The rod carries the rider's pull from the brake lever to the pump's piston. Give positions from the piston's rear face at rest, negative towards the lever.

The piston has a spherical seat of 4.0 mm radius whose floor is at +5.7, entered through an 8 mm hole. A hub 11 mm across carries this hole back to -2. A wire ring, 7.2 mm inside, sits at about -0.5 and must keep the rod from falling out. A fixed washer with a 12 mm hole lies from -1 to 0. The lever takes a 5 mm pin from -24 to -35.5. A rubber boot grips the rod with a neck 2 mm long and 4.5 mm in bore, from -20.5 to -18.5.

The push is 1,530 N, or 2,850 N at the proof test. The rod moves 10 mm with the piston and must be free to tilt 8 degrees throughout. It is exposed to damp and dirt. We build 20,000 a year.

Tilt under load calls for a ball end. At 7.8 mm it enters the 8 mm hole but can't pass the 7.2 mm ring. Its centre is at +1.8, so it bears on the seat's floor and the ring carries no push.

Behind the ball the rod is 6 mm thick. At 8 degrees it clears the wire ring by about 0.25 mm, the tightest place, and the mouth of the piston's hole by 0.4 mm. At full stroke and 8 degrees it still clears the washer's hole by about 1.2 mm. It steps down through a short cone to the lever's 5 mm pin, and the end is chamfered for entry.

The boot sits in a groove 4.8 mm in diameter, which its neck grips by 0.15 mm a side. This is the weakest section: 2,850 / 18.1 = 157 MPa at proof, modest for hardened 23MnB4.

The blank is extruded and headed and the groove rolled, which suits 20,000 a year. Black zinc flake keeps off rust.

The model, in OpenSCAD:

```openscad
/*
Push rod.
*/

$fn = 96;

BALL_Z = 1.8;
ROD_L = 35.5;
ROD_D = 5;
ROD_BODY_D = 6;
ROD_BODY_L = 22;
ROD_BALL_R = 3.9;
ROD_GROOVE = [-20.5, -18.5];
ROD_GROOVE_D = 4.8;
ROD_SHANK = [
    [0, -ROD_L],
    [ROD_D / 2 - 0.4, -ROD_L],
    [ROD_D / 2, 0.4 - ROD_L],
    [ROD_D / 2, -ROD_BODY_L - 1.4],
    [ROD_BODY_D / 2, -ROD_BODY_L],
    [ROD_BODY_D / 2, BALL_Z - sqrt(pow(ROD_BALL_R, 2) - pow(ROD_BODY_D / 2, 2))]
];
eps = 0.01;

module rod() {
    steps = 48;
    start = -acos(ROD_BODY_D / 2 / ROD_BALL_R);
    // ball end
    ball = [
        for (i = [1 : steps - 1])
            let (a = start + (90 - start) * i / steps)
            [ROD_BALL_R * cos(a), BALL_Z + ROD_BALL_R * sin(a)]
    ];
    rotate_extrude()
        polygon(concat(ROD_SHANK, ball, [[0, BALL_Z + ROD_BALL_R]]));
}

// groove for the boot
module groove() {
    h = ROD_GROOVE[1] - ROD_GROOVE[0];
    translate([0, 0, ROD_GROOVE[0]])
        difference() {
            cylinder(h = h, r = ROD_BODY_D / 2 + 1);
            translate([0, 0, -eps])
                cylinder(h = h + 2 * eps, d = ROD_GROOVE_D);
        }
}

difference() {
    rod();
    groove();
}
```
